- Closes the place for a camera mast on a mobile robot that is sold without one. Customers who add the mast later take the cover off.
- Datum: the middle of the opening, on the shell's outer face.
- The opening in the shell is Ø151.6.
- An aluminium ledge lies 3.6 mm below the outer face. On it is 0.5 mm of foam tape, whose liner stays on, so the cover's seat is 3.1 mm below the outer face. The ledge has four M3 threads on a 116 mm circle, at 45° to the robot's length.
- Hands and cleaning cloths pass over it, and paint mist settles on it. It should match the painted metal deck panel in front of it.
- 20 a year.

A flat disc is enough, as the ledge carries it at all four screws. I cut it by laser from 3 mm 5052-H32, break its edges by 0.3 mm on both faces and then paint it like the deck panel. Left square by the laser, they would be too sharp for hands and cloths. A file or a tumbler does this, so the model keeps the plain outline for the laser and calls for the break in a note. The sheet's 3 mm bring its top within 0.1 mm of the shell, so a cloth doesn't catch.

At Ø150 it leaves a gap of 0.8 mm all round, which takes up paint and small errors in the shell's opening. Four holes on the 116 mm circle are countersunk for M3, so no head stands up. The screws can be undone from above, and the mast can then use the same threads.

The model, in CadQuery:

```python
"""Mast cover. Blanks the seat of the camera mast, which this version does not carry.
z = 0 is its underside, 3.1 mm below the shell's outer face; z points up, out of the shell.
Its edges are drawn square: break them by 0.3 mm on both faces, by file or tumbler, before painting."""

import cadquery as cq

SHELL_T = 3
MAST_D = 150
MAST_SCREW_R = 58
CLEAR = {3: 3.4, 4: 4.5, 5: 5.5, 6: 6.6, 8: 9}

cover = cq.Workplane("XY").circle(MAST_D / 2).extrude(SHELL_T)

# Clearance holes countersunk for ISO 10642, evenly spaced, half a step off the x axis
cover = (
    cover.faces(">Z")
    .workplane(origin=(0, 0, SHELL_T))
    .polarArray(MAST_SCREW_R, 45, 360, 4)
    .cskHole(CLEAR[3], 2.24 * 3, 90)
)

result = cover
```
